Two cranks turn with the lever shaft of a switch and drive its links; they also end the closing stroke. Datum: shaft axis, y up, z off the wall, switch closed.
- Shaft: 14 mm, no play allowed between it and the crank.
- Link pin: 6 mm, at y = 19.9, z = 1.7. The link plates on either side leave 3.4 mm between them.
- To open, the crank turns 120°, the pin moving outward, then down.
- Closing stop: the lower edge of an opening in a steel plate, at y = −12, z = −45.5 to −43. The opening runs up to y = 40.
- The wall is at z = −56.
- Worst load: 38 N m against the stop, all on one crank.
- Build 20,000 a year.

One flat plate can be both crank and stop. I blank it from 3 mm S235, which leaves 0.4 mm between the links and welds readily to the shaft. Welding takes out all play; a 14.1 mm bore locates it first.

The outline wraps three circles, of radius 12 mm round the shaft, 12.5 mm round the pin and 4 mm at the end of a tail. The tail's lower flank is a straight line at y = −12, so it lies flat against the edge of the opening when closed. As the crank opens, the tail swings past the wall with 5.8 mm to spare.

At the stop, 38 N m / 44 mm is 0.86 kN. The tail widens toward the shaft: 30 mm behind the axis it is 22 mm deep, and the stress there is 860 x 14 / 242 = 50 MPa. The pin's hole is 6.2 mm, for free turning.

The model, in build123d:

```python
"""Crank, switch closed, from the shaft's axis: x here is the datum's y (up), and y its z (off the wall)."""

from cmath import rect
from math import acos, degrees, radians
from build123d import *

SHAFT_Y = 76
SHAFT_Z = 56
BASE_H = 13
BASE_T = 2.5
WINDOW = (64, 116)
CRANK_T, CRANK_BORE, NOSE_R = 3, 14.1, 12.5
CRANK_R, CRANK_ANGLE = 20, 5  # open, the crank stands 12 degrees past dead centre
CRANK_HUB_R, TAIL_R = SHAFT_Y - WINDOW[0], 4  # closed, the tail's flank meets the window's lower edge
PIN_PLAY = 0.2
PIN_D = 6
PIN = rect(CRANK_R, radians(CRANK_ANGLE))  # from the shaft, as y + iz


def hull(*circles):
    """The outline that wraps circles (x, y, radius), listed anticlockwise."""
    with BuildSketch() as outline:
        with BuildLine():
            flanks = []
            for (x0, y0, r0), (x1, y1, r1) in zip(circles, circles[1:] + circles[:1]):
                span = Vector(x1 - x0, y1 - y0)
                out = span.normalized().rotate(Axis.Z, -degrees(acos((r0 - r1) / span.length)))
                flanks.append(Line(Vector(x0, y0) + r0 * out, Vector(x1, y1) + r1 * out))
            for flank, following in zip(flanks, flanks[1:] + flanks[:1]):
                TangentArc(flank @ 1, following @ 0, tangent=flank % 1)
        make_face()
    return outline.sketch


tail = (TAIL_R - CRANK_HUB_R, BASE_H - BASE_T - SHAFT_Z, TAIL_R)
with BuildPart() as crank:
    extrude(hull((0, 0, CRANK_HUB_R), tail, (PIN.real, PIN.imag, NOSE_R)), CRANK_T, dir=(0, 0, 1))
    Hole(CRANK_BORE / 2)
    with Locations((PIN.real, PIN.imag)):
        Hole((PIN_D + PIN_PLAY) / 2)

result = crank.part
```
